A cassette platform rests on three steel balls so that it can be levelled without strain. One ball sits in a cone and fixes the platform's place. This seat, 176 away, takes the second ball. Datum: the platform plate's underside, on the ball's axis.

- The seat must stop the ball across the line to the cone, and leave it at least 1 either way along that line.
- The ball's radius is 3.5 and its centre lies 1.5 below the datum.
- The plate has a bore of 16, 4 deep from below, and a hole of 10 above it through which the seat can be pushed out.
- A flat spring disc lies against the plate's underside, so nothing may stand out.
- A hand that presses with 100 N on the platform's overhanging corner puts up to 170 N on this seat.
- The contact is greased; isopropanol is used nearby.
- Quantity: 150 a year.

A straight groove with 90° flanks does what is asked: it holds the ball sideways and lets it move lengthwise. Its straight part is 3 long, so the ball has 1.5 either way for errors in the 176 spacing.

The ball touches each flank 3.5 / √2 = 2.5 from the middle. The flanks run from 1.25 to 3.45, so contact falls well inside both edges. A slot 2.5 wide goes right through the bottom, which leaves no sharp root to crack in hardening.

Each flank takes 170 / (2 × cos 45°) = 120 N on a very small spot. That asks for hard steel, and 420 stainless hardens and resists rust. A proof load must still show whether the ball marks it.

The seat is a turned button, 4 thick to lie flush. The groove is milled before hardening, then the outside is ground to 16.03 for a press fit. A 0.5 chamfer leads it into the bore.

The model, in OpenSCAD:

```openscad
// Vee seat.

$fn = 96;

LEAD_IN = 0.5;
PLATE_X = 434.5;
BALL_R = 3.5;
BALL_X = 433;
SEAT_D = 16;
SEAT_T = 4;
SEAT_RELIEF = 2.5;
VEE_L = 3;
SEAT_FIT = SEAT_D + 0.03;  // pressed in
SEAT_BALL = BALL_X - PLATE_X;  // the ball's centre, from a seat's face
SEAT_APEX = SEAT_BALL + BALL_R * sqrt(2);
eps = 0.01;

// A hard button for a levelling screw's ball, pressed flush into the levelled plate.
module seat_blank() {
    rotate_extrude()
        polygon([
            [0, 0],
            [SEAT_FIT / 2, 0],
            [SEAT_FIT / 2, SEAT_T - LEAD_IN],
            [SEAT_FIT / 2 - LEAD_IN, SEAT_T],
            [0, SEAT_T]
        ]);
}

// Stretches a round cutter into a slot along y.
module slot(length) {
    hull()
        for (y = [-length / 2, length / 2])
            translate([0, y, 0])
                children();
}

difference() {
    seat_blank();

    // the groove points at the cone
    slot(VEE_L)
        translate([0, 0, -eps])
            cylinder(h = SEAT_APEX - 1 + eps, r1 = SEAT_APEX + eps, r2 = 1);

    slot(VEE_L)
        translate([0, 0, -eps])
            cylinder(h = SEAT_T + 2 * eps, d = SEAT_RELIEF);
}
```
